A 60 mm square servo motor needs a front end that bolts to the machine, carries the front bearing and closes the housing against water jets, except at the shaft's opening; 100,000 are made a year. With z rearward from the mounting face, the machine takes a 50 h7 pilot 3 mm high and M4 screws on a 70 mm circle at 45 degrees; a 35 x 11 mm bearing starts at z = 0, with a 21.5 mm circlip on the shaft ahead of it and a 35 x 1.5 bore circlip behind; the housing, with scooped corners and a 55 H7 bore, starts at z = 9 with M3 threads at (26.5, 15.5), repeated each quarter turn, and its potted winding starts at 14.1. The bearing brings 320 N across, 138 N outward and 58 N inward, at up to about 95 °C.

The bearing's load has to reach the machine by a short way, so one A380 die casting holds both pilot and bearing seat. The spigot and the seat are turned in one chucking, and the pilot is turned true to the spigot.

Outward thrust meets a shoulder at z = 0; inward thrust meets the circlip in its 37 mm groove. Warm aluminium grows away from a steel ring, so the seat is 35.02 mm and the bearing is bonded in. A 24 mm opening clears the shaft's circlip. It holds no shaft seal, so the machine has to keep jets off it.

The hub is 41 mm across, which leaves 3 mm round the seat. Between hub and spigot the die cores out four pockets, with ribs between them, so there is no thick ring of metal to shrink and turn porous.

A groove of 52.6 mm in the 54.97 mm spigot squeezes a 1.5 mm O-ring by 0.3. The M3 heads sink 0.5 mm below the mounting face in counterbores that open to the sides.

CAD program (build123d, mm):

```python
"""Front flange."""

import math
from build123d import *

SIDE = 60  # across the flats of flange and housing
HALF = SIDE / 2
BAND = 37.2  # width of each flat, between the scooped corners
SCOOP_R, SCOOP_LEAN, LOBE_R = 7, 10, 1  # a corner scoop, the lean of its walls, the edge beside it
FLANGE_T = 6.5
FRAME_FRONT = 9
CASE_SCREW_OUT, CASE_SCREW_ASIDE = 26.5, 15.5  # the flange screws stand in the lobes, like a pinwheel
STOCK = 0.5  # cast on faces that are machined
FLANGE_CORNER_D = 80  # over the cut corners
PILOT_D, PILOT_H = 50, 3  # servo flange 60: pilot 50 h7
MOUNT_PCD, MOUNT_D = 70, 4.5  # servo flange 60: four holes for M4 on a circle of 70
NOTCH_W, NOTCH_DEEP, NOTCH_R = 6.8, 3.5, 0.5  # counterbores of the flange screws, open to the sides
FLANGE_DRAFT, CORE_DRAFT, SEAT_DRAFT = 2, 3.5, 2.5  # outside, on the short cores, in the bearing's seat
MOUTH_D, RELIEF_D, RELIEF_DEEP = 24, 30, 0.5  # shaft opening, and the relief that clears the bearing's seal
HUB_D, HUB_END = 41, 13.7  # round the front bearing
SEAT_BOND = 0.02  # the front bearing's outer ring is bonded in its seat: it holds when warm, and isn't pinched when cold
SPIGOT_D, SPIGOT_BORE, SPIGOT_END = 54.97, 49.5, 13.5  # centres the flange in the frame
POCKET_FLOOR, RIBS, RIB_T = 1.5, 4, 2  # cored room between hub and spigot
ORING_GROOVE_D, ORING_GROOVE_W, ORING_GROOVE_AT = 52.6, 2, 10
LEAD_IN = 0.4  # chamfer on seat, spigot and pilot
FRONT_BEARING = (15, 21.4, 35, 11)  # 6202: bore, inner ring, outside, width
BORE_CLIP_GROOVE = 37
BORE_CLIP_SLOT = 1.6
CAST_R = 1
M3_CLEAR = 3.4


def tan(degrees):
    return math.tan(math.radians(degrees))


def polar(r, degrees):
    return r * math.cos(math.radians(degrees)), r * math.sin(math.radians(degrees))


def turned(point, degrees):
    return polar(math.hypot(*point), math.degrees(math.atan2(point[1], point[0])) + degrees)


FLANGE_SCREWS = [turned((CASE_SCREW_OUT, CASE_SCREW_ASIDE), 90 * k) for k in range(4)]
MOUNT_HOLES = [polar(MOUNT_PCD / 2, 45 + 90 * k) for k in range(4)]


def section(points, rounds=None):
    """A half section (r, z) to revolve about z; rounds gives the radius at some of its corners."""
    with BuildSketch() as half:
        Polygon(*points, align=None)
        for corner, radius in (rounds or {}).items():
            fillet(half.vertices().sort_by_distance((*points[corner], 0))[0], radius)
    return Plane.XZ * half.sketch


def lobed(z, inset=0.0, edge=LOBE_R):
    """The motor's outline at z: a square with four scooped corners, drawn in by inset."""
    c, s = polar(1, SCOOP_LEAN)
    flat, wall = HALF - inset, BAND / 2 * c + HALF * s - inset
    lobe, root = (wall - flat * s) / c, wall / (c + s)
    with BuildSketch() as outline:
        Polygon(*[turned(p, 90 * k) for k in range(4) for p in ((flat, lobe), (root, root), (lobe, flat))], align=None)
        corners = outline.vertices().sort_by_distance((0, 0, 0))
        fillet(corners[:4], SCOOP_R + inset)
        fillet([outline.vertices().sort_by_distance(v)[0] for v in corners[4:]], edge)
    return Plane.XY.offset(z) * outline.sketch


def arch(plane, foot, centre, r, aside=0.0, flare=0.0):
    """An arch that stands on x = foot of its plane, wider there by flare, and closes with radius r about x = centre."""
    with BuildSketch() as outline:
        with BuildLine():
            Polyline((centre, aside + r), (foot, aside + r + flare), (foot, aside - r - flare), (centre, aside - r))
            ThreePointArc((centre, aside - r), (centre + r, aside), (centre, aside + r))
        make_face()
    return plane * outline.sketch


def flange_plate(z, inset):
    with BuildSketch() as plate:
        Rectangle(SIDE - 2 * inset, SIDE - 2 * inset)
        Circle(FLANGE_CORNER_D / 2 - inset, mode=Mode.INTERSECT)
    return Plane.XY.offset(z) * plate.sketch


def flange_cores():
    """What the die cores out from the rear: four pockets with ribs between them, and the bearing's seat."""
    sink, seat = (SPIGOT_END - POCKET_FLOOR) * tan(CORE_DRAFT), FRONT_BEARING[2] / 2 - STOCK / 2
    with BuildPart() as cores:
        revolve(section([(HUB_D / 2, SPIGOT_END), (HUB_D / 2 + sink, POCKET_FLOOR), (SPIGOT_BORE / 2 - sink, POCKET_FLOOR), (SPIGOT_BORE / 2, SPIGOT_END)], {1: CAST_R, 2: CAST_R}), Axis.Z)
        with BuildSketch(Plane.XY.offset(POCKET_FLOOR - 0.5)):
            with PolarLocations((HUB_D + SPIGOT_BORE) / 4, RIBS, 45):
                Rectangle(SPIGOT_BORE - HUB_D, RIB_T + 1)
        extrude(amount=FRAME_FRONT - POCKET_FLOOR, taper=CORE_DRAFT, mode=Mode.SUBTRACT)
        flanks = [face for face in cores.faces().filter_by(GeomType.PLANE) if abs(face.normal_at().Z) < 0.5]
        fillet([edge for face in flanks for edge in face.edges().sort_by(Axis.Z)[:-1]], CAST_R / 2)
        revolve(section([(0, HUB_END), (seat, HUB_END), (seat - (HUB_END - STOCK) * tan(SEAT_DRAFT), STOCK), (0, STOCK)], {2: CAST_R}), Axis.Z)
    return cores.part


def flange_notch():
    """The counterbore of a flange screw, open to the side."""
    with BuildPart() as notch:
        loft([arch(Plane(origin=(0, 0, z), x_dir=(-1, 0, 0)), -SIDE, -CASE_SCREW_OUT, NOTCH_W / 2 + more, -CASE_SCREW_ASIDE) for z, more in ((-1, 0.2), (NOTCH_DEEP, -0.1))], ruled=True)
        fillet(notch.edges().group_by(Axis.Z)[-1], NOTCH_R)
    return notch.part


def flange_casting():
    """The flange as it leaves the die, which parts at the plate's rear face. A skin across the shaft opening takes the sprue."""
    out, core = tan(FLANGE_DRAFT), tan(CORE_DRAFT)
    front, spigot = -PILOT_H - STOCK, SPIGOT_D / 2 + STOCK
    with BuildPart() as flange:
        loft([flange_plate(-STOCK, (FLANGE_T + STOCK) * out), flange_plate(FLANGE_T, 0)], ruled=True)
        loft([lobed(FLANGE_T, 0.05), lobed(FRAME_FRONT + STOCK, 0.2)], ruled=True)
        revolve(section([(0, front), (PILOT_D / 2 + STOCK, front), (PILOT_D / 2 + STOCK + PILOT_H * core, -STOCK), (0, -STOCK)]), Axis.Z)
        revolve(section([(0, FRAME_FRONT), (spigot + (SPIGOT_END - FRAME_FRONT) * core, FRAME_FRONT), (spigot, SPIGOT_END), (HUB_D / 2, SPIGOT_END),
                         (HUB_D / 2 - (HUB_END - SPIGOT_END) * core, HUB_END), (0, HUB_END)]), Axis.Z)
        add(flange_cores(), mode=Mode.SUBTRACT)
        with PolarLocations(0, 4):
            add(flange_notch(), mode=Mode.SUBTRACT)
    return flange.part


seat, clip, far = (FRONT_BEARING[2] + SEAT_BOND) / 2, FRONT_BEARING[3], SIDE
spigot, groove = SPIGOT_D / 2, ORING_GROOVE_D / 2
with BuildPart() as flange:
    add(flange_casting())
    # mounting face and pilot
    revolve(section([(0, -5), (0, -PILOT_H), (PILOT_D / 2 - LEAD_IN, -PILOT_H), (PILOT_D / 2, LEAD_IN - PILOT_H), (PILOT_D / 2, 0), (far, 0), (far, -5)]), Axis.Z, mode=Mode.SUBTRACT)
    # joint face and spigot, with the O-ring's groove
    revolve(section([(far, FRAME_FRONT), (spigot, FRAME_FRONT), (spigot, ORING_GROOVE_AT), (groove, ORING_GROOVE_AT), (groove, ORING_GROOVE_AT + ORING_GROOVE_W),
                     (spigot, ORING_GROOVE_AT + ORING_GROOVE_W), (spigot, SPIGOT_END - LEAD_IN), (spigot - 2 * LEAD_IN, SPIGOT_END + LEAD_IN), (far, SPIGOT_END + LEAD_IN)]), Axis.Z, mode=Mode.SUBTRACT)
    # shaft opening, relief, bearing seat (35.005 to 35.025) and circlip groove
    revolve(section([(0, -5), (MOUTH_D / 2, -5), (MOUTH_D / 2, -RELIEF_DEEP), (RELIEF_D / 2, -RELIEF_DEEP), (RELIEF_D / 2, 0), (seat, 0), (seat, clip),
                     (BORE_CLIP_GROOVE / 2, clip), (BORE_CLIP_GROOVE / 2, clip + BORE_CLIP_SLOT), (seat, clip + BORE_CLIP_SLOT), (seat, HUB_END - LEAD_IN),
                     (seat + LEAD_IN, HUB_END), (0, HUB_END)]), Axis.Z, mode=Mode.SUBTRACT)
    with Locations(*MOUNT_HOLES):
        Hole(MOUNT_D / 2)
    with Locations(*FLANGE_SCREWS):
        Hole(M3_CLEAR / 2)

result = flange.part
```
